A toy quadcopter of 15 g bumps into walls and is picked up by its edges. This part keeps its four propellers off whatever they meet at the side.

Heights are from the circuit board's underside; positions are from each motor's axis. The axes stand on a 33.2 mm square.

- Propellers: 31.4 mm across, blades at 8.1 mm.
- Motor caps to fit on: 7.74 mm at 1.8 mm high, tapering 1° a side to 5.2 mm high, on a 9.5 mm skirt. The craft's arm joins each from the inside.
- Board tips: flat edges 5.25 mm out, 45° either side of the outward diagonal, with free grooves 1.3 mm wide above and below.
- Load: 4 N upward at any point of the edge, without breaking or coming loose.
- Removable, so that the craft can be opened.
- Whole craft within 80 mm square.
- 5 to 40 °C, damp; 200,000 a year.

It has to spring on, hold 4 N and come off again, so I choose PA6, injection moulded in one piece.

The rim follows the propellers in four lobes, 70.6 mm overall. It is 0.8 mm wide and 2.0 mm high, and stays at least 1.9 mm from the tips.

Each lobe hangs on two struts, 28° either side of the diagonal. They taper from 2.9 mm high at the collar to about 1.3, because the bending moment falls the same way: with 4 N on one strut the stress stays near 30 MPa at worst. At 1.3 mm throughout it would be 130 MPa. A pull between two lobes is to be tested.

The collar spans 264°. Its opening clears the arm and lets it spring over the cap with 0.03 mm of grip on the radius. Friction alone wouldn't be a safe hold, so two claws a lobe reach 0.75 mm under the board's flats. Nothing lies above the barbs, so the mould draws straight. Prising the claws outward frees the guard.

The model, in CadQuery:

```python
"""Guard. Its heights are from the underside of the collars, 1.8 mm above the board's underside; x and y are from the craft's middle,
but each mount, with its struts and claws, is drawn about its motor's axis, x pointing outward.
BOARD_Z, DECK_Z and GUARD_Z alone are heights above the ground on which the craft stands."""

import math
import cadquery as cq

ARM = 23.5                                   # middle to motor shaft
ARM_ANGLES = (225, 315, 45, 135)             # rear left, rear right, front right, front left
BOARD_Z, BOARD_T = 11.4, 0.8
DECK_Z = BOARD_Z + BOARD_T
DRAFT = 1
SKIRT_H = 1.0
CAP_R = 3.87
GUARD_Z = DECK_Z + SKIRT_H
LOBE_AT, LOBE_R, NOTCH_R = 16, 19.3, 1.2     # the lobes' centres lie a little inside the shafts
RIM_W, RIM_Z, RIM_H, RIM_EDGE = 0.8, 4.6, 2.0, 0.3
COLLAR_R, COLLAR_H, COLLAR_SPAN, COLLAR_GRIP = 4.5, 3.3, 264, 0.03      # the open collar is sprung over the cap
STRUT_ANGLE, STRUT_W, STRUT_ROOT_Z, STRUT_ROOT_T, STRUT_Z, STRUT_T, STRUT_EDGE = 28, 1.5, 0.1, 2.9, 1.7, 1.3, 0.2
KNEE_AT, KNEE_W, KNEE_T, KNEE_END = 16.9, 1.6, 1.3, 18.6
BAND_R, BAND_W, BAND_Z, BAND_T = 5.15, 0.65, 1.8, 0.8
CLAW_ANGLE, CLAW_R, CLAW_T, CLAW_W = 45, 5.3, 0.7, 2.0
BARB_W, BARB_H, BARB_LAND, BARB_PLAY = 1.0, 1.6, 0.3, 0.1
TAB_ARM, TAB_W, TAB_R = 135, 1.5, 6.5
LOW = (True, True, False)


def tan(degrees):
    return math.tan(math.radians(degrees))


def turned(part, angle):
    """The part, turned about the z axis."""
    return part.rotate((0, 0, 0), (0, 0, 1), angle)


def guard_claw():
    """A leg that hangs from the side of a strut, with a barb that catches under the board's tip; leg and collar spring to let it pass.
    Nothing lies over the barb, so the mould draws straight."""
    catch, side = BOARD_Z - GUARD_Z - BARB_PLAY, BARB_W / 2
    leg = (
        cq.Workplane("XY", origin=(0, 0, catch - BARB_H))
        .polyline([(CLAW_R, side), (CLAW_R, side - CLAW_W), (CLAW_R + CLAW_T, side - CLAW_W), (CLAW_R + CLAW_T, side - CLAW_T / 2)])
        .close()
        .extrude(BAND_Z + BAND_T - catch + BARB_H)
    )
    barb = (
        cq.Workplane("XZ")
        .polyline([(CLAW_R, catch - BARB_H), (CLAW_R, catch), (COLLAR_R, catch), (COLLAR_R, catch - BARB_LAND)])
        .close()
        .extrude(side, both=True)
    )
    return leg.union(barb)


def guard_strut():
    """A bar that tapers from the collar, and the knee that rises from it to the rim."""
    top, rim_top = STRUT_Z + STRUT_T, RIM_Z + RIM_H - 2 * RIM_EDGE
    side = STRUT_W / 2
    sections = []
    for along, low, high in ((CAP_R + 0.25, STRUT_ROOT_Z, STRUT_ROOT_Z + STRUT_ROOT_T), (KNEE_AT - KNEE_T / 2, STRUT_Z + 0.05, top)):
        outline = [(-side, low), (side, low), (side, high - STRUT_EDGE), (side - STRUT_EDGE, high),
                   (STRUT_EDGE - side, high), (-side, high - STRUT_EDGE)]
        sections.append(cq.Wire.makePolygon([cq.Vector(along, y, z) for y, z in outline], close=True))
    bar = cq.Workplane(obj=cq.Solid.makeLoft(sections))
    knee = (
        cq.Workplane("XZ")
        .polyline([(KNEE_AT - KNEE_T, STRUT_Z), (KNEE_AT, STRUT_Z), (KNEE_END, RIM_Z - 0.3), (KNEE_END, RIM_Z + RIM_H / 3),
                   (KNEE_END - RIM_W / 2, rim_top), (KNEE_END - RIM_W - 0.2, RIM_Z + RIM_H / 3), (KNEE_AT - KNEE_T, top + 0.1)])
        .close()
        .extrude(KNEE_W / 2, both=True)
    )
    return bar.union(knee)


def guard_mount():
    """What holds one lobe: an open collar for the motor cap, two struts, the band between them and two claws."""
    bore = CAP_R - COLLAR_GRIP
    profile = (
        cq.Sketch()
        .polygon([(bore + 0.2, 0), (COLLAR_R, 0), (COLLAR_R, COLLAR_H), (bore - COLLAR_H * tan(DRAFT), COLLAR_H),
                  (bore - 0.2 * tan(DRAFT), 0.2), (bore + 0.2, 0)])
        .vertices(">Y")
        .fillet(0.2)
    )
    collar = cq.Workplane("XZ").placeSketch(profile).revolve(COLLAR_SPAN, (0, 0, 0), (0, 1, 0))
    band = (
        cq.Workplane("XZ")
        .moveTo(BAND_R + BAND_W / 2, BAND_Z + BAND_T / 2)
        .rect(BAND_W, BAND_T)
        .revolve(2 * STRUT_ANGLE, (0, 0, 0), (0, 1, 0))
    )
    mount = turned(collar, -COLLAR_SPAN / 2)
    strut = guard_strut()
    for hand in (-1, 1):
        mount = mount.union(turned(strut, hand * STRUT_ANGLE))
    claw = turned(guard_claw(), CLAW_ANGLE)
    return mount.union(turned(band, -STRUT_ANGLE)).union(claw).union(claw.mirror("XZ"))


def clover(less):
    """The four lobes and their notches, smaller all round by less."""
    lobe, notch = LOBE_R - less, NOTCH_R + less
    reach = lobe + notch
    rise = math.sqrt(reach ** 2 - LOBE_AT ** 2)
    a, b = LOBE_AT * notch / reach, LOBE_AT + rise * lobe / reach      # where lobe and notch meet
    tip = LOBE_AT + lobe * math.sqrt(0.5)
    pit = LOBE_AT + rise - notch
    return (
        cq.Workplane("XY", origin=(0, 0, RIM_Z))
        .moveTo(a, b)
        .threePointArc((tip, tip), (b, a))
        .threePointArc((pit, 0), (b, -a))
        .threePointArc((tip, -tip), (a, -b))
        .threePointArc((0, -pit), (-a, -b))
        .threePointArc((-tip, -tip), (-b, -a))
        .threePointArc((-pit, 0), (-b, a))
        .threePointArc((-tip, tip), (-a, b))
        .threePointArc((0, pit), (a, b))
        .close()
    )


guard = clover(0).extrude(RIM_H).cut(clover(RIM_W).extrude(RIM_H))
guard = guard.faces("<Z or >Z").edges().fillet(RIM_EDGE)

mount = guard_mount().translate((ARM, 0, 0))
for angle in ARM_ANGLES:
    guard = guard.union(turned(mount, angle))

tab = (
    cq.Workplane("XY")
    .box(TAB_R - BAND_R - 0.2, TAB_W, BAND_T, centered=LOW)
    .translate((ARM + (BAND_R + TAB_R + 0.2) / 2, 0, BAND_Z))
)
guard = guard.union(turned(tab, TAB_ARM))

result = guard
```
